We need one pinion that fits all three main motors of a robot arm, 900 a year. Measure from the motor's flange. The shaft is 16 mm in diameter, with a shoulder at 6 mm and its end at 32 mm, and carries a 5 × 5 × 20 key. The driven wheels are module 2 with 20° teeth, and their rims lie between 17 and 31 mm. One has 90 teeth at a centre distance of 108 mm, the other 76 teeth at 94 mm. The strongest motor gives 10 N m, and 25 N m at starts, at up to 3,070 rpm in both directions. Everything runs in grease. For service the motor is drawn out with the pinion on it, through a 46 mm hole.

Both centre distances give the same answer: 108 − 90 = 94 − 76 = 18 teeth at module 2. Eighteen teeth at 20° can be hobbed without undercut. The tips measure 40 mm, so the pinion passes the 46 mm hole with 3 mm all round.

At starts the teeth carry 25 N m / 18 mm = 1.4 kN, in both directions. The steel is 16MnCr5, turned, hobbed and case-hardened, with a ground bore. The teeth are 16 mm wide and cover the 14 mm wheel by 1 mm on each side, which allows for errors along the shaft.

A hub, 30 mm in diameter and 10 mm long, fills the space up to the shaft's shoulder. It holds an M5 set screw, a quarter turn from the keyway, which keeps the pinion from creeping off. Between the keyway's corners and the tooth roots nearly 5 mm of steel remains.

The model, in build123d:

```python
"""Motor pinion. Its toothed end lies on z = 0, level with the shaft's end; z points to the motor, whose flange is at z = 32."""

import math
from functools import cache
from typing import NamedTuple
from build123d import *

LEAD = 0.5  # lead-in chamfers
PITCH = {3: 0.5, 4: 0.7, 5: 0.8, 6: 1, 8: 1.25, 10: 1.5, 12: 1.75, 16: 2}
WRIST_MODULE = 1.5
BEVEL_MODULE = 2.5
BACKLASH = {2: 0.16, WRIST_MODULE: 0.12, BEVEL_MODULE: 0.12}
MODULE, PINION_TEETH = 2, 18
MOTOR_SHAFT = (16, 32)
MOTOR_KEY = (5, 5, 20)
PINION_T = 16
PINION_HUB = (15, 10)


def tan(angle):
    return math.tan(math.radians(angle))


def polar(r, angle):
    return r * math.cos(math.radians(angle)), r * math.sin(math.radians(angle))


def outline(points, plane=Plane.XZ):
    return plane * Face(Wire.make_polygon([(*p, 0) for p in points]))


def broken(points):
    """The corners of a turned section; a third number chamfers that corner."""
    out = []
    for before, p, after in zip(points[-1:] + points, points, points[1:] + points[:1]):
        if len(p) == 2:
            out.append(p)
        else:
            out += [tuple(p[i] + (q[i] - p[i]) * p[2] / math.dist(p[:2], q[:2]) for i in (0, 1)) for q in (before, after)]
    return out


def turn(section, at=Plane.XY, mode=Mode.ADD):
    revolve(at * outline(section), Axis(at.origin, at.z_dir), mode=mode)


class Holes(NamedTuple):
    """Holes of one size. The plane is the face that they enter, and its z points out of the work."""
    plane: Plane
    points: list
    d: float
    deep: float
    through: bool = False
    thread: float = 0
    thread_deep: float = 0
    sink: tuple = ()
    ream: bool = False
    countersink: float = 0
    flat: bool = False

    def places(self, lift=0):
        return [self.plane.location * Pos(*p, lift - (self.sink[1] if self.sink else 0)) for p in self.points]


def tapped(plane, points, thread, deep, through=False, pitch=None):
    pitch = pitch or PITCH[thread]
    return Holes(plane, points, thread - pitch, deep if through else deep + 3 * pitch, through, thread, deep)


def drill(*sets):
    for h in sets:
        r, above = h.d / 2, 3
        wall = [(r, above), (r, -h.deep - 1.5 * h.through), (0, -h.deep - (1.5 if h.through else 0 if h.flat else r / tan(70)))]
        if h.thread:
            wall = [(h.thread / 2, above), *([(h.thread / 2, wall[1][1])] if h.through else [(h.thread / 2, -h.thread_deep), (r, -h.thread_deep), wall[1]]), wall[2]]
        if h.sink:
            wall = [(h.sink[0] / 2, above), (h.sink[0] / 2, -h.sink[1]), (wall[0][0], -h.sink[1]), *wall[1:]]
        if h.countersink:
            wall = [(h.countersink / 2 + above, above), (wall[0][0], wall[0][0] - h.countersink / 2), *wall[1:]]
        tool = Solid.revolve(outline([(0, above), *wall]), 360, Axis.Z)
        add([h.plane.location * Pos(*p) * tool for p in h.points], mode=Mode.SUBTRACT)


def flank(module, teeth, radius):
    """Half the angle that an involute tooth of 20 degrees covers at a radius."""
    base = module * teeth / 2 * math.cos(math.radians(20))
    roll = math.acos(min(base / radius, 1))
    return 90 / teeth - math.degrees(BACKLASH[module] / (2 * module * teeth) + math.tan(roll) - roll - tan(20)) - 20


def tooth_gaps(module, teeth):
    """The gaps of a spur gear that has a tooth on +x."""
    pitch, half = module * teeth / 2, 180 / teeth
    root = pitch - 1.25 * module
    side = [(r, half - flank(module, teeth, r)) for r in (pitch + k * module for k in (-0.85, -0.4, 0.4, 1.25))]
    side.insert(0, (root, max(side[0][1] - math.degrees(0.22 * module / root), half / 12)))
    left, right = ([Vector(*polar(r, half + way * a)) for r, a in side] for way in (1, -1))
    gap = Face(Wire([Edge.make_spline(left), Edge.make_line(left[-1], right[-1]), Edge.make_spline(right), Edge.make_line(right[0], left[0])]))
    return [Rot(0, 0, 2 * half * k) * gap for k in range(teeth)]


def hob(module, teeth, z0, z1):
    add([Solid.extrude(Pos(0, 0, z0 - 0.5) * gap, (0, 0, z1 - z0 + 1)) for gap in tooth_gaps(module, teeth)], mode=Mode.SUBTRACT)


def keyway(wide, to, z0, z1, count=1):
    with Locations((0, 0, z0)), PolarLocations(0, count):
        Box(to, wide, z1 - z0, align=(Align.MIN, Align.CENTER, Align.MIN), mode=Mode.SUBTRACT)


def motor_pinion_section():
    tip, (hub, long) = MODULE * (PINION_TEETH + 2) / 2, PINION_HUB
    return broken([(MOTOR_SHAFT[0] / 2, 0, LEAD), (tip, 0, LEAD), (tip, PINION_T, LEAD), (hub, PINION_T), (hub, PINION_T + long, LEAD), (MOTOR_SHAFT[0] / 2, PINION_T + long, LEAD)])


def motor_pinion_holes():
    return [tapped(Plane((0, PINION_HUB[0], PINION_T + PINION_HUB[1] / 2), (1, 0, 0), (0, 1, 0)), [(0, 0)], 5, PINION_HUB[0] - MOTOR_SHAFT[0] / 2, through=True)]


@cache
def make_motor_pinion():
    with BuildPart() as pinion:
        turn(motor_pinion_section())
        hob(MODULE, PINION_TEETH, 0, PINION_T)
        keyway(MOTOR_KEY[0], MOTOR_SHAFT[0] / 2 + 2.3, 0, PINION_T + PINION_HUB[1])  # DIN 6885
        drill(*motor_pinion_holes())
    return pinion.part


result = make_motor_pinion()
```
